Draw the outer shell of a hair straightener's lower arm, with its cord tail. Millimetres: x from the hinge axis toward the cord, z outward from the plane between the arms.

- Hinge: 3.96 pin, 21 under its head, outside the other arm's ears (y 4.9–7.8). Trim rings 17 across clip on by 3 mm legs; lock prongs 3 wide pass 4.4–6 either side of the pin.
- Plate cartridge: centre x −176, z 1.45, front leaning in 1°; pads with 2.5 bores at ±10, ending 11.5 behind its face on a heat shield 92 × 18.5 × 0.5; end tabs reaching ±61, 3.6 wide at y ±6.7, 4–5.5 behind its face.
- Nose piece and cover: 2.2 screws at x −238.7, −112.5 and −16.5, the last under a 30 N spring.
- Lock slider: 54 N on two lugs at x 7–11, y ±2.5, z 4; slides 2.5 along the pin; its detent finger reaches x 5.7 at z 13–14.5.
- Tail: 11 mm rotor on z 6.5; collar bore 14.5; contact block's end wall, x 25.9–27.5, 5.6 high; cover screws at x 13.6, y ±8.5.

Plates reach 220 °C. 100,000 a year.

The shell must hold a hot cartridge, a hinge and a mains swivel in line, so I make it in one piece. Flame-retardant PA6 with 30% glass is stiff and insulates; at 100,000 a year it is injection moulded, then painted.

The crown is 2 mm thick. Ribs and bosses rise from it with draft, and the screws get 1.65 mm pilots. Two pegs, 2.9 mm across, stretch the pads' 2.5 mm bores and so hold the cartridge until the nose piece and the cover, screwed on, trap its end tabs. The pegs, the tabs' guide ribs and the cross ribs behind the heat shield lean 1° with the cartridge, while the tool opens along z. A draft of 0.6° would undercut their rear faces by 0.4°, and 1° would leave those faces with none. So they all have 1.5°, which leaves 0.5° along z.

The ears stand outside the other arm's and end at y 10.5, flush with the pin's length. They have slots for the prongs and notches for the rings' legs. Ribs ending at z 4 take the slider's 54 N straight into the crown.

At the tail, a 14.2 mm spigot carries the collar outside and guides the rotor in its 11.3 mm bore. The cover's screw bosses also locate the contact block, whose end wall lies in a notched rib.

CAD program (CadQuery, mm):

```python
"""Lower shell."""

from math import cos, radians, sin, sqrt, tan
import cadquery as cq

WALL, SIDE_WALL, TUCK, DRAFT, ROOF = 2, 2.5, 2, 1, 20
ARM = [(-220, 18.8, 5.2, 15.7, 1), (-206, 18.8, 5.35, 16.15, 1), (-188, 18.8, 5.55, 16.7, 1), (-168, 18.8, 5.8, 17.25, 1), (-149, 18.8, 6, 17.7, 1),
       (-131, 18.8, 6.3, 18.1, 1), (-117, 18.6, 6.9, 18.4, 1), (-104, 17.8, 7.8, 18.6, 1), (-90, 16.8, 8.8, 18.8, 1),
       (-76, 16.2, 9.3, 18.9, 1), (-58, 15.9, 9.4, 19, 1), (-38, 15.7, 9.4, 18.8, 1), (-20, 15.4, 9.2, 18.4, 1),
       (-6, 15.2, 8.7, 18, 1), (5, 14.9, 8.1, 17.6, 1)]
TAIL_AXIS, TAIL_D, TAIL_END = 6.5, 19.5, 35.5
TAIL = [(13, 14.1, 7.7, 17.2, 0.8), (22, 12.2, 7.3, 16.8, 0.45), (29, 10.6, 7, 16.5, 0.15),
        (TAIL_END, TAIL_D / 2, 6.8, TAIL_AXIS + TAIL_D / 2, 0)]
NOSE = (-28.2, 4.8, 5)  # length, crease at the tip, squareness from above
RIM = 4.2
NOSE_RIM = [(-249, 4.7), (-243, 3.2), (-236, 2.6)]
ARM_RIM = [(-229, 2.6), (-226, 3.6), (-125, 5), (-121, RIM), (0, RIM)]
SEAM = [(0, 7.3), (TAIL_END, TAIL_AXIS), (45, TAIL_AXIS)]
PILOT = 1.65
BOSS_D = 5
SCREW_L = 6
TAIL_SCREW_L = 9.5
NOSE_SCREW, COVER_SCREW, SCREW_SEAT, SEAT_T = -238.7, -112.5, 4.7, 1.5
NOSE_PILOT = SCREW_SEAT + SCREW_L + 0.55
TAIL_SCREWS = [(13.6, -8.5), (13.6, 8.5)]
TAIL_SEAT = -3
SHROUD_D, SHROUD_H = 4.4, 1.5  # the tail's bosses reach into its cover: they locate it, and shroud the screws from the contacts
PLATE_X, PLATE_GAP, PLATE_LEAN = -176, 1.45, 1
LEAN_DRAFT = PLATE_LEAN + 0.5  # for what leans with the cartridge: leaves 0.5 degrees along z, where the tool opens
CARRIER_BACK = 7.8
TAB_Z = 4
TAB_Y = 6.7
TAB_W = 3.6
GUIDE_X, GUIDE_W, GUIDE_PLAY = 59.6, 4.5, 0.25
PADS = [(-10, 0), (10, 0)]
PAD_H = 3.7
PEG_D = 3
PEG_L = 1.7
PAD_GRIP = 0.5
SHIELD_L = 92
SHIELD_T = 0.5
SHIELD_Z = CARRIER_BACK + PAD_H
COVER_LIP = 6.5
LEDGES, LEDGE_Y = (-98, -65, -28), 12
SPRING_X = -16.5
SPRING_SEAT = 9.5
RING_SEAT = 17.6
BUTTON_D = 12
OUTER_EAR = (7.5, 0.5, 8.2, 10.5)
EAR_FACE, RING_BORE = OUTER_EAR[3], BUTTON_D + 0.4
LEG_W = 3
PIN_D = 4
LOCK_TRAVEL, RUN = 2.5, 0.3
PRONG_W = 3
EAR_SLOTS = [(PRONG_W + 0.5, 2.1, z) for z in (-5.2, 5.2)]
BOLT_R = 4
LUG_H = 2
POST_X = 7.4
POST_END = 11
POST_T = 2
POSTS = (-LOCK_TRAVEL, LOCK_TRAVEL)
LUG_X = POST_X - 0.3
POST_ROOM = 2 * POSTS[1] + POST_T + 1
DETENT_X = 5.7
DETENT = 0.85
RIB_T = 1.4
SPIGOT_D = 14.2
SPIGOT_END = 38.7
ROTOR_D = 11
ROTOR_NOSE = 27.8
ROTOR_FLANGE = 32
LEAF_W = 3
SOCKET_T = 1.6
SOCKET_H = 5.6
SOCKET_EAR_T = 1.5
BEARING_X = 25.9
SOCKET_SIDES = (-4.8, 2.8)
CARTRIDGE = cq.Location((PLATE_X, 0, PLATE_GAP), (0, 1, 0), -PLATE_LEAN)


def grown(size, root, tip, draft=DRAFT):
    """The size at the root of a drafted feature that has this size at its tip."""
    return size + 2 * abs(tip - root) * tan(radians(draft))


def drafted(outline, places, root, tip, draft):
    """Extrudes an outline along z from root to tip, with draft, at each place."""
    feature = outline.extrude(abs(tip - root), taper=draft).val()
    planes = [cq.Plane((x, y, root), (1, 0, 0), (0, 0, tip - root)) for x, y in places]
    return cq.Workplane("XY").newObject([feature.moved(cq.Location(plane)) for plane in planes]).combine()


def post(places, d, root, tip, draft=DRAFT):
    """Round bosses or holes along z, d across at the tip."""
    outline = cq.Workplane("XY").circle(grown(d, root, tip, draft) / 2)
    return drafted(outline, places, root, tip, draft)


def block(x0, x1, width, root, tip, ys=(0,), r=0, draft=DRAFT):
    """Ribs, pads or pockets along z, with these sizes at the tip."""
    sketch = cq.Sketch().rect(grown(x1 - x0, root, tip, draft), grown(width, root, tip, draft))
    if r:
        sketch = sketch.vertices().fillet(grown(2 * r, root, tip, draft) / 2)
    outline = cq.Workplane("XY").placeSketch(sketch)
    return drafted(outline, [((x0 + x1) / 2, y) for y in ys], root, tip, draft)


def bore(d, x0, x1):
    """A cylinder along x, on the tail's axis."""
    return cq.Workplane("YZ", origin=(x0, 0, TAIL_AXIS)).circle(d / 2).extrude(x1 - x0)


def section(x, half, crease, crown, full, keel, tuck):
    """An arm's outline across x: a dome from crease to crown, and flanks that tuck in toward the keel."""
    high, side = crown - crease, 0.63 + 0.27 * full
    dome = [(half, crease), (half - 0.03 * abs(high), crease + side * high), ((0.52 + 0.18 * full) * half, crease + (1.6 - side / 2) * high)]
    flank = [(half - tuck, keel), (half - min(0.3 * tuck, tuck / 2), (crease + keel) / 2), (half, crease)]

    def right(ps):
        return [cq.Vector(x, y, z) for y, z in ps]

    def left(ps):
        return [cq.Vector(x, -y, z) for y, z in ps[::-1]]

    return cq.Wire.assembleEdges([
        cq.Edge.makeBezier(right(dome) + left(dome)),
        cq.Edge.makeBezier(left(flank)),
        cq.Edge.makeLine(cq.Vector(x, tuck - half, keel), cq.Vector(x, half - tuck, keel)),
        cq.Edge.makeBezier(right(flank)),
    ])


def closed(row, length, tip, square):
    """Rows that round off the end of an arm."""
    x, half, crease, crown, full = row
    rows = []
    for a in [radians(12 * k) for k in range(8)]:
        z = crease + (tip - crease) * sin(a)
        rows.append((x + length * sin(a), half * sqrt(1 - sin(a) ** square), z, z + (crown - crease) * cos(a), full))
    return rows


def body(walls=0):
    """The outside of the lower arm; or a room so many walls further in, whose drafted sides run out past the rim."""
    rows = [(x - walls * WALL * (x == TAIL_END), half - walls * SIDE_WALL, z, crown - walls * WALL, full)
            for x, half, z, crown, full in ARM + TAIL]
    nose = closed(rows[0], NOSE[0] + walls * WALL, *NOSE[1:])
    keel = -12 if walls else 1.5

    def tuck(half, crease):
        return (keel - crease) * tan(radians(DRAFT)) if walls else TUCK * half / ARM[0][1]

    arm, end = [cq.Solid.makeLoft([section(*row, keel, tuck(*row[1:3])) for row in run]) for run in (rows, nose)]
    return cq.Workplane(obj=arm).union(cq.Workplane(obj=end))


def below_rim(rear):
    """All that lies on the open side of a shell's rim."""
    return (
        cq.Workplane("XZ")
        .moveTo(*NOSE_RIM[0])
        .threePointArc(*NOSE_RIM[1:])
        .polyline([*ARM_RIM, *rear, (rear[-1][0], -ROOF), (NOSE_RIM[0][0], -ROOF)], includeCurrent=True)
        .close()
        .extrude(ROOF, both=True)
    )


def across(d, y0, y1):
    """A cylinder on the pivot's axis, from y0 to y1 on both sides."""
    return cq.Workplane("XZ").workplane(offset=y0).circle(d / 2).extrude(y1 - y0).mirror("XZ", union=True)


def ears(r, flare, y0, y1, hole, slots):
    """A pair of hinge ears."""
    pair = (
        cq.Workplane("XZ")
        .moveTo(-r, 0)
        .threePointArc((0, -r), (r, 0))
        .lineTo(r + flare, ROOF)
        .lineTo(-r - flare, ROOF)
        .close()
        .extrude(ROOF, both=True)
        .cut(cq.Workplane("XZ").circle(hole / 2).extrude(ROOF, both=True))
        .intersect(block(-ROOF, ROOF, y1 - y0, ROOF, -r - 0.5, ys=(-(y0 + y1) / 2, (y0 + y1) / 2)))
    )
    # Ways through the ears for the lock buttons' prongs
    for width, height, z in slots:
        pair = pair.cut(cq.Workplane("XY").box(width, 2 * ROOF, height).edges("|Y").fillet(0.3).translate((0, 0, z)))
    return pair


def arm_bosses():
    """Inside the arm: screw bosses, ledges for the cover, seats for the heat shield and the pads, and guides for the cartridge's tabs."""
    bosses = post([(NOSE_SCREW, 0)], BOSS_D, ROOF, SCREW_SEAT + SEAT_T)
    for x, seat, end in (COVER_SCREW, SCREW_SEAT, 15), (SPRING_X, SPRING_SEAT, 16.7):
        bosses = bosses.union(post([(x, 0)], BOSS_D, ROOF, seat + SEAT_T))
        bosses = bosses.cut(post([(x, 0)], PILOT, seat, end, draft=0.6))
    for x in LEDGES:
        bosses = bosses.union(block(x - 0.6, x + 0.6, 6, ROOF, COVER_LIP, ys=(-LEDGE_Y - 3, LEDGE_Y + 3)))

    seats = post(PADS, PEG_D - 0.1, ROOF, SHIELD_Z - PEG_L + 0.5, draft=LEAN_DRAFT)
    seats = seats.union(post(PADS, PEG_D - PAD_GRIP - 0.3, SHIELD_Z - PEG_L + 0.5, SHIELD_Z - PEG_L, draft=30))  # lead-in
    y = TAB_Y + TAB_W / 2 + GUIDE_PLAY + GUIDE_W / 2
    for x, tip in (-GUIDE_X, TAB_Z + 0.3), (GUIDE_X, TAB_Z - 1):  # the tabs run between these, so the plate can't reach the rim
        seats = seats.union(block(x - 0.6, x + 0.6, GUIDE_W, ROOF, tip, ys=(-y, y), draft=LEAN_DRAFT))
    seats = seats.union(block(4 - SHIELD_L / 2, SHIELD_L / 2 - 4, 1.1, ROOF, SHIELD_Z + SHIELD_T))
    for x in (4 - SHIELD_L / 2, PADS[0][0], PADS[1][0], SHIELD_L / 2 - 4):
        seats = seats.union(block(x - 0.5, x + 0.5, 2 * ROOF, ROOF, SHIELD_Z + SHIELD_T, draft=LEAN_DRAFT))
    return bosses.union(cq.Workplane(obj=seats.val().moved(CARTRIDGE)))


def leg_notches():
    """Notches in the outer ears for the legs of the hinge rings."""
    x = (RING_BORE + 1.5) / 2
    return cq.Workplane("XY").pushPoints([(-x, 0), (x, 0)]).box(2, 2 * (EAR_FACE + 1), LEG_W + RUN)


hole = PIN_D

shell = (
    body()
    .cut(body(1))
    .cut(below_rim(SEAM))
    .union(bore(SPIGOT_D, TAIL_END, SPIGOT_END))  # carries the collar, and is the rotor's bearing
)

inside = (
    block(BEARING_X + 0.2, BEARING_X + SOCKET_T - 0.2, ROOF + 2, ROOF, TAIL_AXIS + LEAF_W / 2 + 0.4)  # a cradle for the contact block's end wall
    .cut(block(BEARING_X - 1, ROTOR_NOSE + 1, SOCKET_SIDES[1] - SOCKET_SIDES[0], TAIL_AXIS, TAIL_AXIS + SOCKET_H / 2, ys=(sum(SOCKET_SIDES) / 2,)))
    .union(arm_bosses())
    .union(ears(*OUTER_EAR, hole, EAR_SLOTS))
    .union(block(DETENT_X - DETENT + 0.1, POST_END - 1.6, RIB_T - 0.2, ROOF, BOLT_R, r=0.55, draft=0.6))  # carries the lock slider; its edge is the detent
    .union(block(POST_X + 1, POST_END - 1.2, POST_ROOM, ROOF, BOLT_R, draft=0.6))  # these take the lugs' load
    .union(block(LUG_X, POST_END + 0.6, POST_T - 0.2, ROOF, BOLT_R, ys=POSTS, draft=0.6))
    .union(block(POST_END + 0.25, POST_END + 1.15, POST_ROOM - 0.6, ROOF, LUG_H + 0.5, draft=0.6))  # screens the lock slider from the contact block's live tag
    .union(post(TAIL_SCREWS, SHROUD_D + 1.6, ROOF, TAIL_AXIS + SOCKET_EAR_T / 2))
    .union(block(TAIL_SCREWS[0][0] - 2, TAIL_SCREWS[0][0] + 2, 4, ROOF, TAIL_AXIS + SOCKET_EAR_T / 2, ys=[1.4 * y for _, y in TAIL_SCREWS]))  # webs to the walls
    .union(post(TAIL_SCREWS, SHROUD_D - 0.1, TAIL_AXIS + SOCKET_EAR_T / 2, TAIL_AXIS - SOCKET_EAR_T / 2 - SHROUD_H))
    .cut(post(TAIL_SCREWS, PILOT, 0, TAIL_SCREW_L - TAIL_SEAT + 0.6, draft=0.6))
    .intersect(body(0.5))
)

result = (
    shell.union(inside)
    .cut(post([(NOSE_SCREW, 0)], PILOT, SCREW_SEAT, NOSE_PILOT, draft=0.6))  # this pilot runs on into the wall
    .cut(across(RING_SEAT, EAR_FACE, ROOF))
    .cut(leg_notches())
    .cut(bore(ROTOR_D + RUN, ROTOR_FLANGE, SPIGOT_END + 1))
)
```
